- Each of a scriber's two moving axes needs a flag that interrupts three fixed light barriers: a limit at each end, and home.
- Datum: the middle of two M3 threads, 10 mm apart along the travel, in the saddle's side.
- Barriers: slots 5 mm wide and 10 mm deep, open towards the threads, with their floors 43 mm from them. The slot's middle plane lies 0.75 mm out from the saddle on one axis and 17.75 mm on the other.
- With the saddle on either end buffer, that end's limit barrier is 12 mm beyond the datum. At the motor's end, the home barrier is then 16 mm behind it.
- A limit must trip at least 5 mm before the buffer. Home must stay covered from its first edge to the buffer.
- Speed 400 mm/s; no load but its own mass. Indoors, with silicon dust.
- 240 a year.

The barriers set the flag's length. To keep home covered on the buffer it must reach more than 16 mm behind the screws. To trip the limit at either end 5 mm early it must reach 12 + 5 = 17 mm both ways, so anything under 34 mm long would fail. At 36 mm it covers home with 18 - 16 = 2 mm to spare. The same 18 mm trips each limit 18 - 12 = 6 mm before the buffer.

- The blade ends 41 mm from the screws. It dips 8 mm into the slot and stays 2 mm off its floor.
- Sheet of 1.5 mm leaves (5 - 1.5) / 2 = 1.75 mm on each side.
- A neck 20 mm wide joins the blade to two 3.4 mm holes.
- The flag is flat. On the first axis it lies straight on the saddle, where half its thickness puts it in the slot's middle; on the other, 17 mm spacers do the same. One part serves both.

It is laser cut from DC01, which needs no tool, then tumbled and zinc plated against rust.

The part in FreeCAD (millimetres):

```python
"""Sensor flag."""

import FreeCAD as App
import Part
from FreeCAD import Vector

SIDES = (1, -1)
CLEAR = {3: 3.4, 4: 4.5, 5: 5.5, 6: 6.6, 8: 9}
SHEET = 1.5
SENSOR_Z = 30
FLAG_Z, FLAG_HOLES, FLAG_L = 73, 10, 36


def holes(shape, points, d, depth):
    return shape.cut([Part.makeCylinder(d / 2, depth, Vector(*p)) for p in points])


reach = FLAG_Z - SENSOR_Z - 2
outline = [(-10, -5), (10, -5), (10, reach - 20), (FLAG_L / 2, reach - 12), (FLAG_L / 2, reach), (-FLAG_L / 2, reach), (-FLAG_L / 2, reach - 12), (-10, reach - 20)]
profile = Part.makePolygon([Vector(x, y, 0) for x, y in outline + outline[:1]])
flag = Part.Face(profile).extrude(Vector(0, 0, SHEET))
flag = holes(flag, [(s * FLAG_HOLES / 2, 0, 0) for s in SIDES], CLEAR[3], SHEET)

result = flag
Part.show(result)
```
